A carburetor's throttle shaft needs a spring that turns it back to idle, with at least 0.25 N·m there and no more than 0.75 N·m at full throttle, 78° further. It sits round a sleeve on the shaft, whose ribs reach 9.3 mm from the axis, in a 12 mm gap between a cam and the throttle lever. The lever is 2.5 mm thick and has a 2.8 mm hole, 10.9 mm behind the axis and 9.7 mm below it near idle; opening carries this hole down and forward. The fixed end can bear on the front of a cast wall, 12 mm behind the axis, which rises 8 mm above the axis and covers the first 4 mm of the gap from the cam. The coil must stay within 14 mm of the axis. It works between -30 and 90 °C with road splash; 30,000 a year.

A torsion coil fits the narrow gap and needs no extra bracket. Five turns of 1.7 mm wire at 2 mm pitch take 11.7 of the 12 mm. The mean diameter is 21.8 mm, which leaves 20.1 mm inside, and about 19.2 mm when fully wound, still clear of the 18.6 mm over the ribs.

The rate is 206,000 x 1.7⁴ / (10.8 x 21.8 x 5) = 1,460 N·mm a turn. Wound up by 78° when fitted, the spring gives 0.32 N·m at idle and 0.63 N·m at full throttle. The program draws it in this fitted shape. It must be coiled with 78° less, as 4.78 turns of 22.8 mm mean diameter, or it would give nothing at idle. At full throttle the wire sees about 1,310 MPa, so it has to be drawn spring wire. The coil is left-handed, so that opening the throttle winds it up.

One end is a straight 13.5 mm leg that lies against the wall and stands past its top. The other turns outward in a 6.5 mm hook through the lever's hole. Paint keeps off the splash.

CAD program (FreeCAD, mm):

```python
"""Return spring, drawn as fitted near idle, not free.

Wound about z, the shaft's axis, which points from the cam to the lever; x points back and y up.
z = 0 lies 0.9 mm from the cam. The straight leg bears on the cast wall, the hook sits in the lever.
"""

import math

import FreeCAD as App
import Part
from FreeCAD import Vector

COIL_R = 10.9
COIL_WIRE = 1.7
COIL_PITCH = 2
COIL_TURNS = 5
COIL_LEGS = (13.5, 10, 6.5)

leg, arm, hook = COIL_LEGS
height = COIL_PITCH * COIL_TURNS
bend = 1.5 * COIL_WIRE

straight = Part.makeLine(Vector(COIL_R, leg, 0), Vector(COIL_R, 0, 0))
coil = Part.makeHelix(COIL_PITCH, height, COIL_R, 0, True)

bend_start = Vector(COIL_R, bend - arm, height)
bend_mid = Vector(
    COIL_R,
    bend - arm - bend * math.sqrt(0.5),
    height + bend - bend * math.sqrt(0.5),
)
bend_end = Vector(COIL_R, -arm, height + bend)
end = [
    Part.makeLine(Vector(COIL_R, 0, height), bend_start),
    Part.Arc(bend_start, bend_mid, bend_end).toShape(),
    Part.makeLine(bend_end, Vector(COIL_R, -arm, height + hook)),
]
path = Part.Wire([straight, *coil.Edges, *end])

profile = Part.Wire(
    Part.makeCircle(COIL_WIRE / 2, Vector(COIL_R, leg, 0), Vector(0, -1, 0))
)
spring = path.makePipeShell([profile], True, False)

result = spring
Part.show(result)
```
